Closing the gear space of a small servo and fixing it to a chassis by M3 screws on 39 x 8 mm, this cover sits on a 32.3 x 16.8 mm housing; positions are in mm from the centre of its lower rim, y toward the lead. It holds a 10 x 2.5 bearing on a 6 mm shaft at y 7.75 from height 10.8, and the tops of two 1.5 mm gear pins at y −1.05 and −7.65, which end at 11.15 above gears that reach 9.65; it fits over the housing's deck, which stands up to height 0.7, and locates on 1.4 mm dowels up to height 2.7 at (−6.4, 2) and (6.4, −11.8), takes four 1.6 mm tapping screws at (±6.8, ±14.55) up to height 7, and stops a 1.5 mm pin that sweeps a 6.6 radius at height 8.6, 95° either side of +y. Loads are 0.39 N m on that pin and 39 N sideways on the shaft at height 18; a horn turns at 15.05, and 60,000 are needed a year in dusty use.

The cover has to place a bearing and two pins over another moulding that may shrink differently. It is injection moulded in PA6-GF30.

Only the nearer pin gets a round socket, 1.51 mm. The dowel slots are 0.3 mm longer than wide and point at that pin. The other pin's socket is drawn out 0.15 mm toward it, so its far end still resists the gears' parting force.

The bearing is pressed into a 9.985 mm seat in a 13 mm boss, up to a shoulder that touches only the outer ring. The boss ends at 14.7 mm, below the horn. Stop lugs run from that seat into the side walls, so the blow goes into the shell.

A raised pad leaves at least 0.55 mm over the pin sockets; at the roof's own height only 0.2 mm would remain. The ears are 2 mm thick with 0.4 mm fillets at their upper roots only; the lower roots are sharp. Their 4 mm holes open to the tip by 2.6 mm slots, which an M3 screw cannot pass.

CAD program (FreeCAD, mm):

```python
"""Top cover. Heights are from the servo's floor; the cover's lower rim is at z = 19.3."""

import math
import FreeCAD as App
import Part
from FreeCAD import Vector

CASE_L, CASE_W, CASE_R = 32.5, 17, 1
WALL = 1.1
DRAFT = 0.5
LOW_SEAM_Z, TOP_SEAM_Z = 6.8, 19.3
SEAM_BREAK = 0.1
LEAD_IN = 0.3
MOULD_PLAY = 0.1
ROOM_R = 0.35
SCREW_X, SCREW_Y, POST_R = 6.8, 14.55, 1.7
DOWELS = [(-6.4, 2), (6.4, -11.8)]
DOWEL_D = 1.4
DOWEL_PLAY = 0.02
DOWEL_BOSS_D = 3.1
SLOT_TRAVEL = 0.3  # the dowels enter slots that point at the centre pin, so cover and deck may shrink differently about it
TOWER_TRAVEL = 0.15  # the tower pin's socket is drawn out toward the centre pin only: its far end bears the force that parts the wheels
EAR_Z, EAR_T, EAR_W, EAR_L, EAR_R, EAR_ROOT_R = 24.3, 2, 16, 45, 0.3, 0.4
MOUNT_X, MOUNT_Y, MOUNT_D, MOUNT_SLOT = 8, 39, 4, 2.6
ROOF_Z, ROOF_R, CREASE_R = 30.8, 0.7, 2
SLOPE_Y, SLOPE_END_Z, BEVEL_Y, BEVEL_END_Z = -7.5, 29.1, 14.6, 29.2
PAD_Z, PAD_W, PAD_FRONT, PAD_BACK, PAD_R, PAD_EDGE_R = 31.3, 14.2, -10, 14.4, 0.3, 0.12
LOBE_Y, LOBE_R = -8.1, 4.2
RECESS_W, RECESS_L, RECESS_Y, RECESS_DEPTH = 12.2, 8.2, -4.9, 0.15
BOSS_D, BOSS_Z, CAP_D, CAP_Z, CAP_HOLE = 13, 33.4, 10.4, 34, 6.3
CEILING_Z = 29.9
PILOT_TOP_Z = 28.4
FINE_M, PINION_TEETH, WHEEL_TEETH = 0.3, 10, 34
COARSE_M, LAST_PINION_TEETH, OUTPUT_TEETH = 0.4, 11, 33
OUTPUT_Y = CASE_L / 2 - 8.5
CENTRE_Y = OUTPUT_Y - COARSE_M * (LAST_PINION_TEETH + OUTPUT_TEETH) / 2
MOTOR_Y = CENTRE_Y - FINE_M * (PINION_TEETH + WHEEL_TEETH) / 2
FIRST_PINION_L = 2.9
THIRD_PINION_L = 5.85
PIN_D = 1.5
PIN_BOSS_D, PIN_TOP_Z, PIN_END_PLAY = 3.3, 30.45, 0.15
END_PLAY = 0.2  # over each stack of gears
SEAT_PLAY, SEAT_GRIP = 0.01, 0.015  # slip and press in moulded seats: their core pins are ground to size and place after the first shots
DECK_Z = 20
FIRST_Z = 20.2
THIRD_Z = FIRST_Z + FIRST_PINION_L
GEAR_TOP_Z = THIRD_Z + THIRD_PINION_L
OUTPUT_Z = 21.55
SHOULDER_H = 8.45
OUTPUT_PLAY = 0.1  # end play between the two bearings
BEARING_D = 10
BEARING_W = 2.5
RELIEF_D = 8.9
RELIEF_H = 0.3
STOP_ANGLE = 95
LUG_L = 5
LUG_T = 2
LUG_Z = 26.95
SCREW_PILOT = 1.35
LEAN = math.tan(math.radians(DRAFT))
SEAM_INSET = (TOP_SEAM_Z - LOW_SEAM_Z) * LEAN
EAR_INSET = SEAM_INSET - (EAR_Z - TOP_SEAM_Z) * LEAN
CORNERS = [(sx * SCREW_X, sy * SCREW_Y) for sx in (-1, 1) for sy in (-1, 1)]
PIN_AXES = [(0, CENTRE_Y), (0, MOTOR_Y)]
UPPER_BEARING_Z = OUTPUT_Z + SHOULDER_H + OUTPUT_PLAY
ORIGIN, UP = Vector(0, 0, 0), Vector(0, 0, 1)


def rounded(corners):
    """A closed wire, from (point, radius) corners."""
    bends = []
    for i, (p, r) in enumerate(corners):
        back = (corners[i - 1][0] - p).normalize()
        ahead = (corners[(i + 1) % len(corners)][0] - p).normalize()
        half = back.getAngle(ahead) / 2
        reach = r / math.tan(half)
        middle = p + (back + ahead).normalize() * (r / math.sin(half) - r)
        bends.append((p + back * reach, middle, p + ahead * reach))
    edges = []
    for i, (start, middle, end) in enumerate(bends):
        if corners[i][1] > 0:
            edges.append(Part.Arc(start, middle, end).toShape())
        edges.append(Part.makeLine(end, bends[(i + 1) % len(bends)][0]))
    return Part.Wire(edges)


def rectangle(w, l, r, z, y=0.0):
    """A rectangle with rounded corners, centred on (0, y)."""
    return rounded([(Vector(sx * w / 2, y + sy * l / 2, z), r) for sx, sy in ((1, -1), (1, 1), (-1, 1), (-1, -1))])


def turned(points):
    """A turned piece, from the (radius, height) corners of half its section."""
    corners = [Vector(r, 0, z) for r, z in points]
    return Part.Face(Part.makePolygon(corners + corners[:1])).revolve(ORIGIN, UP, 360)


def edges_at(shape, z):
    return [e for e in shape.Edges if all(abs(v.Z - z) < 0.01 for v in e.Vertexes)]


def outline(z):
    """The case's outline at height z; it is widest at the ears' underside."""
    lean = abs(z - EAR_Z) * LEAN
    inset = EAR_INSET + lean
    return rectangle(CASE_W - 2 * inset, CASE_L - 2 * inset, CASE_R - lean, z)


def room(z, inset=0.0, corner_r=ROOM_R):
    """The inside of the case at height z, between the four screw posts."""
    half_w, half_l = CASE_W / 2 - WALL - inset, CASE_L / 2 - WALL - inset
    post_r = POST_R + inset
    post_x, post_y = SCREW_X - post_r, SCREW_Y - post_r
    quarter = [(half_w, post_y, corner_r), (post_x, post_y, post_r), (post_x, half_l, corner_r)]
    half = quarter + [(-x, y, r) for x, y, r in reversed(quarter)]
    whole = half + [(-x, -y, r) for x, y, r in half]
    return rounded([(Vector(x, y, z), r) for x, y, r in whole])


def room_core(z, to_z, inset=0.0):
    """The room from its open end at z, drafted toward to_z."""
    lean = abs(to_z - z) * LEAN
    return Part.makeLoft([room(z, inset), room(to_z, inset + lean, ROOM_R - lean)], True, True)


def roof_profile(top, drop=0.0):
    """The cover from the side: a flat roof, a long slope over the motor and a bevel at the lead's end."""
    end = CASE_L / 2
    corners = [(-end, 0, 0), (end, 0, 0), (end, BEVEL_END_Z - drop, 0), (BEVEL_Y - drop, top, CREASE_R),
               (SLOPE_Y, top, CREASE_R), (-end, SLOPE_END_Z - drop, 0)]
    side = rounded([(Vector(-CASE_W, y, z), r) for y, z, r in corners])
    return Part.Face(side).extrude(Vector(2 * CASE_W, 0, 0))


def socket(d, depth, mouth=LEAD_IN):
    """A cored hole with its lead-in, from z = 0 upward; a deep one is drafted."""
    end = d / 2 - (depth * LEAN if depth > 3 else 0)
    return turned([(0, 0), (d / 2 + mouth, 0), (d / 2, mouth), (end, depth), (0, depth)])


def slot(travel, r, z):
    x = travel / 2
    return Part.Wire([
        Part.Arc(Vector(x, -r, z), Vector(x + r, 0, z), Vector(x, r, z)).toShape(),
        Part.makeLine(Vector(x, r, z), Vector(-x, r, z)),
        Part.Arc(Vector(-x, r, z), Vector(-x - r, 0, z), Vector(-x, -r, z)).toShape(),
        Part.makeLine(Vector(-x, -r, z), Vector(x, -r, z)),
    ])


def slot_socket(d, depth, mouth=LEAD_IN, travel=SLOT_TRAVEL):
    """A socket that is drawn out along X by that travel."""
    end = d / 2 - ((depth - mouth) * LEAN if depth > 3 else 0)
    return Part.makeLoft([slot(travel, d / 2 + mouth, 0), slot(travel, d / 2, mouth), slot(travel, end, depth)], True, True)


def from_centre_pin(x, y, z):
    """That place, with its X pointing away from the centre pin."""
    return App.Placement(Vector(x, y, z), App.Rotation(UP, math.degrees(math.atan2(y - CENTRE_Y, x))))


hollow = room_core(TOP_SEAM_Z, CEILING_Z, SEAM_INSET)
hollow = hollow.common(roof_profile(CEILING_Z, ROOF_Z - CEILING_Z + SEAM_BREAK))
# Pin bosses
for x, y in PIN_AXES:
    hollow = hollow.cut(Part.makeCylinder(PIN_BOSS_D / 2, WALL, Vector(x, y, GEAR_TOP_Z + END_PLAY)))
# Dowel bosses
boss_h = CEILING_Z - DECK_Z - MOULD_PLAY
for x, y in DOWELS:
    hollow = hollow.cut(Part.makeCone(DOWEL_BOSS_D / 2 - boss_h * LEAN, DOWEL_BOSS_D / 2, boss_h, Vector(x, y, DECK_Z + MOULD_PLAY)))
# Stop lugs
lug_lean = (ROOF_Z - LUG_Z) * LEAN
lug = Part.makeLoft([rectangle(LUG_L - 2 * lug_lean, LUG_T - 2 * lug_lean, 0, LUG_Z), rectangle(LUG_L, LUG_T, 0, ROOF_Z)], True, True)
for side in (-1, 1):
    placed = lug.translated(Vector(BOSS_D / 2, -side * (PIN_D + LUG_T) / 2, 0))
    placed = placed.rotated(ORIGIN, UP, 90 - side * STOP_ANGLE)
    hollow = hollow.cut(placed.translated(Vector(0, OUTPUT_Y, 0)))
hollow = hollow.removeSplitter()

cover = Part.makeLoft([outline(TOP_SEAM_Z), outline(EAR_Z), outline(ROOF_Z + 1)], True, True)
cover = cover.common(roof_profile(ROOF_Z))
# The roof's rim, without the creases that run across it
rim = [e for e in cover.Edges if e.CenterOfMass.z > SLOPE_END_Z
       and (abs(e.CenterOfMass.x) > 1 or abs(e.CenterOfMass.y) > CASE_L / 2 - 0.5)]
cover = cover.makeFillet(ROOF_R, rim)
cover = cover.makeChamfer(SEAM_BREAK, edges_at(cover, TOP_SEAM_Z))
# Ears, each with two holes that are open to its tip
ears = Part.Face(rectangle(EAR_W, EAR_L, EAR_R, EAR_Z)).extrude(Vector(0, 0, EAR_T))
slot_l = EAR_L - MOUNT_Y
for sx in (-1, 1):
    for sy in (-1, 1):
        x = sx * MOUNT_X / 2
        ears = ears.cut(Part.makeCylinder(MOUNT_D / 2, EAR_T, Vector(x, sy * MOUNT_Y / 2, EAR_Z)))
        ears = ears.cut(Part.makeBox(MOUNT_SLOT, slot_l, EAR_T, Vector(x - MOUNT_SLOT / 2, sy * EAR_L / 2 - slot_l / 2, EAR_Z)))
cover = cover.fuse(ears).removeSplitter()
ear_top = edges_at(cover, EAR_Z + EAR_T)
cover = cover.makeFillet(EAR_ROOT_R, [e for e in ear_top if CASE_L / 2 - CASE_R < abs(e.CenterOfMass.y) < CASE_L / 2])
# Raised pad with its lobe and the label's recess
pad_h = PAD_Z - SLOPE_END_Z
pad = Part.Face(rectangle(PAD_W, PAD_BACK - PAD_FRONT, PAD_R, SLOPE_END_Z, (PAD_FRONT + PAD_BACK) / 2)).extrude(Vector(0, 0, pad_h))
pad = pad.fuse(Part.makeCylinder(LOBE_R, pad_h, Vector(0, LOBE_Y, SLOPE_END_Z))).removeSplitter()
pad = pad.makeFillet(PAD_EDGE_R, edges_at(pad, PAD_Z))
cover = cover.fuse(pad).removeSplitter()
cover = cover.cut(Part.makeBox(RECESS_W, RECESS_L, RECESS_DEPTH, Vector(-RECESS_W / 2, RECESS_Y - RECESS_L / 2, PAD_Z - RECESS_DEPTH)))
# Stepped output boss
boss = turned([(0, CEILING_Z), (BOSS_D / 2, CEILING_Z), (BOSS_D / 2, BOSS_Z - SEAM_BREAK), (BOSS_D / 2 - SEAM_BREAK, BOSS_Z),
               (CAP_D / 2, BOSS_Z), (CAP_D / 2, CAP_Z - SEAM_BREAK), (CAP_D / 2 - SEAM_BREAK, CAP_Z), (0, CAP_Z)])
cover = cover.fuse(boss.translated(Vector(0, OUTPUT_Y, 0))).removeSplitter()
cover = cover.cut(hollow)
# The bearing is pressed into this seat, up to a shoulder that bears on the outer ring only
seat_r, seat_top = (BEARING_D - SEAT_GRIP) / 2, UPPER_BEARING_Z + BEARING_W
seat = turned([(0, LUG_Z), (seat_r + LEAD_IN, LUG_Z), (seat_r + LEAD_IN / 2, CEILING_Z), (seat_r, CEILING_Z + LEAD_IN), (seat_r, seat_top),
               (RELIEF_D / 2, seat_top), (RELIEF_D / 2, seat_top + RELIEF_H), (CAP_HOLE / 2 + LEAD_IN, seat_top + RELIEF_H),
               (CAP_HOLE / 2, seat_top + RELIEF_H + LEAD_IN), (CAP_HOLE / 2, CAP_Z), (0, CAP_Z)])
cover = cover.cut(seat.translated(Vector(0, OUTPUT_Y, 0)))
# The centre pin's round socket, the slots of the tower pin and the dowels, and the screws' pilot holes
socket_z = GEAR_TOP_Z + END_PLAY
socket_depth = PIN_TOP_Z + PIN_END_PLAY - socket_z
cover = cover.cut(socket(PIN_D + SEAT_PLAY, socket_depth).translated(Vector(0, CENTRE_Y, socket_z)))
tower_slot = slot_socket(PIN_D + SEAT_PLAY, socket_depth, travel=TOWER_TRAVEL)
cover = cover.cut(tower_slot.transformed(from_centre_pin(0, MOTOR_Y + TOWER_TRAVEL / 2, socket_z).toMatrix()))
dowel_slot = slot_socket(DOWEL_D + DOWEL_PLAY, PILOT_TOP_Z - DECK_Z - MOULD_PLAY, LEAD_IN / 2)
for x, y in DOWELS:
    cover = cover.cut(dowel_slot.transformed(from_centre_pin(x, y, DECK_Z + MOULD_PLAY).toMatrix()))
pilot = socket(SCREW_PILOT, PILOT_TOP_Z - TOP_SEAM_Z)
for x, y in CORNERS:
    cover = cover.cut(pilot.translated(Vector(x, y, TOP_SEAM_Z)))

result = cover.removeSplitter()
Part.show(result)
```
